A hoist trolley made for a 102 mm wide flange runs along this part, the top member of a portable gantry crane. It lies on two seat plates whose outer edges are 3,042 mm apart; the posts under them are 2,877 mm apart, and the trolley uses the 2,280 mm between the plates. Clamps grip the lower flange at both ends. The load is 26.7 kN anywhere on the run, with a proof load of 33.4 kN, and the sag at mid-span may be 4 mm. There are 500 cranes a year, used in damp shops.

Sag settles the depth. A rolled UB 203 x 102 x 23 has I = 20.6 million mm4 without its root fillets, so 26.7 kN at mid-span bends it 3.1 mm. The 178 mm deep section of the same width would sag 4.6 mm. Bending stress is 94 N/mm2.

The 102 mm flange suits the trolley. It is 9.3 mm thick, and bending under a trolley wheel adds an estimated 151 N/mm2. That makes 245 in all, or 0.86 of S355's yield at proof load, so this is the place to watch in the test.

The clamps grip the flange's edges, so the section needs no holes. It is sawn square to 3,042 mm, flush with the seats' outer edges, and coated.

CAD program (build123d, mm):

```python
"""Beam."""

from build123d import *

BEAM_L, BEAM_H, BEAM_W, BEAM_WEB, BEAM_FLANGE = 3042, 203, 102, 5.4, 9.3

with BuildPart() as beam:
    with BuildSketch(Plane.YZ):
        Rectangle(BEAM_WEB, BEAM_H)
        with GridLocations(0, BEAM_H - BEAM_FLANGE, 1, 2):
            Rectangle(BEAM_W, BEAM_FLANGE)
    extrude(amount=BEAM_L / 2, both=True)

result = beam.part
```
